We need the upright that carries a humanoid robot's whole upper body on its waist joint. Measure from the waist joint's centre: x sideways, y back, z up.

- Below, it pivots about y on a steel cross, in 12 mm flanged bushes seated at y = ±21. Pivot screw heads sit at y = ±31.9. It rolls ±20 degrees.
- The cross itself pitches about x in a yoke, from 10 degrees back to 45 forward. The yoke's two arms fill x = ±21 to ±31. Each tapers from 15 mm in radius round the joint to 11 mm round the rod's lower end, at y = -50, z = -24 when upright.
- A drive below the joint turns it about z with up to 233 N m.
- Two push rods hold it at x = ±46, y = -50, z = 256. The balls end 11 mm either side of centre; their bolts have a 10 mm ground shank and M8 thread. Each rod pushes or pulls 5,000 N, nearly along z.
- The rods' drives, 56 mm across, hang below those points.
- The shoulder frame sits on top at z = 290, with four M6 screws at x and y = ±14.
- An electrics tray lies against the back at y = 32: M6 at z = 75, 165 and 265, and a battery's M6 screw at z = 246.
- One per robot, 100 a year.

The rods run almost parallel to this piece, so it is mainly a column. Two rods pulling 5 kN each put 10 kN through it from the joint, 11 mm off its middle.

I mill it from 7075. Between the drives it is 36 mm wide and 42 mm deep, pocketed from both sides to a 6 mm web with 5 mm flanges. That section has 552 mm²: 18 MPa of compression and about 16 of bending. Turning is harder: 233 N m / 37 mm puts 6.3 kN across each flange, about 200 MPa. The pockets stop either side of z = 165 and at z = 232, so that the tray's and battery's screws have solid metal.

At the foot, two ears 10 mm thick and 15 mm in radius straddle the cross. Higher up the piece widens to 70 mm and grows a nose forward to the rod ends, so each ball bears directly on its flank at x = 35. Reamed pilots there take the rod's force off the threads.

The front ear is narrower than the rear one: an even 20 mm wide, instead of 30, all the way from z = 16 to its root at z = 34. At 30 mm it would run about 4 mm into the yoke's arm with the waist 45 degrees forward and 20 to the side; at full roll they would already touch at about 27 degrees forward. At 20 mm it clears the arm by 1.4 mm; a taper over that height would leave only 0.3 mm. Turning puts 233 N m / 52 mm = 4.5 kN across it, which bends its root to about 230 MPa; 7075 bears that.

The model, in CadQuery:

```python
"""Spine."""

import cadquery as cq

WAIST_ANCHOR = (46, -50, 256)
PITCH = {2: 0.4, 2.5: 0.45, 3: 0.5, 4: 0.7, 5: 0.8, 6: 1, 8: 1.25, 10: 1, 14: 1}
BIG = dict(bush=12, inner=21, outer=31, ear=15)
ROD_BOLT = dict(pin=10, thread=8, tail=10, pilot=6.5)
BALL_HALF = 11

SPINE_TOP, SPINE_BACK = 290, 32
GIRDER_BOLTS = [(x, y) for x in (14, -14) for y in (14, -14)]
TRAY_BOLTS = (75, 165, 265)
DRAW = dict(z=246, thread=6)


def tap(body, plane, mouths, d, depth):
    """Blind tapped holes, drilled three pitches deeper."""
    return body.copyWorkplane(plane).pushPoints(mouths).cboreHole(d - PITCH[d], d, depth, depth + 3 * PITCH[d])


ax, ay, az = WAIST_ANCHOR
side = ax - BALL_HALF
inner, outer, ear = BIG["inner"], BIG["outer"], BIG["ear"]

spine = (
    cq.Workplane("YZ")
    .polyline([
        (-outer, -ear), (-outer, 48), (-10, 66), (-10, az - 13), (ay - 12, az - 13), (ay - 12, az + 12),
        (-26, SPINE_TOP), (SPINE_BACK, SPINE_TOP), (SPINE_BACK, 44), (outer, 40), (outer, -ear),
    ])
    .close()
    .extrude(side, both=True)
)
for y, z, radius in ((-outer, 48, 8), (-10, 66, 20), (-10, az - 13, 10), (ay - 12, az - 13, 10), (ay - 12, az + 12, 10)):
    spine = spine.edges(cq.selectors.NearestToPointSelector((0, y, z))).fillet(radius)

for s in (1, -1):
    flank = (
        cq.Workplane("XZ", origin=(0, 60, 0))
        .polyline([(s * 18, -30), (s * 18, 205), (s * side, az - 16), (s * 50, az - 16), (s * 50, -30)])
        .close()
        .extrude(140)
        .edges(cq.selectors.NearestToPointSelector((s * 18, -10, 205)))
        .fillet(20)
    )
    spine = spine.cut(flank)

# the two ears, front and back, of the fork
reach = 34
around = (
    cq.Workplane("XZ")
    .moveTo(60, -40)
    .lineTo(60, reach)
    .lineTo(ear + 5, reach)
    .tangentArcPoint((-5, -5))
    .lineTo(ear, 0)
    .threePointArc((0, -ear), (-ear, 0))
    .lineTo(-ear, reach - 5)
    .tangentArcPoint((-5, 5))
    .lineTo(-60, reach)
    .lineTo(-60, -40)
    .close()
    .extrude(outer + 2, both=True)
)
between = (
    cq.Workplane("XY")
    .box(120, 2 * inner, reach + 40)
    .edges("|X and >Z")
    .fillet(4)
    .translate((0, 0, (reach - 40) / 2))
)
bores = cq.Workplane("XZ").circle(BIG["bush"] / 2).extrude(outer, both=True)
spine = spine.cut(around).cut(between).cut(bores)

# the front ear passes the yoke's arm
relief = cq.Workplane("XY").box(30, outer - inner + 4, 18).edges("|Y").fillet(4)
for s in (1, -1):
    spine = spine.cut(relief.translate((s * 25, -(inner + outer) / 2, 25)))

for low, high in ((86, 154), (176, 232)):
    pocket = cq.Workplane("XY").box(37, SPINE_BACK, high - low).edges("|X").fillet(6)
    for s in (1, -1):
        spine = spine.cut(pocket.translate((s * 21.5, SPINE_BACK / 2 - 5, (low + high) / 2)))

# reamed pilot and thread for the fitted bolts
pilot, thread = ROD_BOLT["pilot"], ROD_BOLT["thread"]
thread_end = pilot + ROD_BOLT["tail"] + 1
for s in (1, -1):
    for d, depth in (
        (ROD_BOLT["pin"], pilot),
        (thread, thread_end),
        (thread - PITCH[thread], thread_end + 3 * PITCH[thread]),
    ):
        spine = spine.cut(cq.Workplane("YZ", origin=(s * side, ay, az)).circle(d / 2).extrude(-s * depth))

top = cq.Workplane("XY", origin=(0, 0, SPINE_TOP))
back = cq.Workplane("ZX", origin=(0, SPINE_BACK, 0))
spine = tap(spine, top, GIRDER_BOLTS, 6, 12)
spine = tap(spine, back, [(z, 0) for z in TRAY_BOLTS], 6, 12)
spine = tap(spine, back, [(DRAW["z"], 0)], DRAW["thread"], 15)

result = spine
```
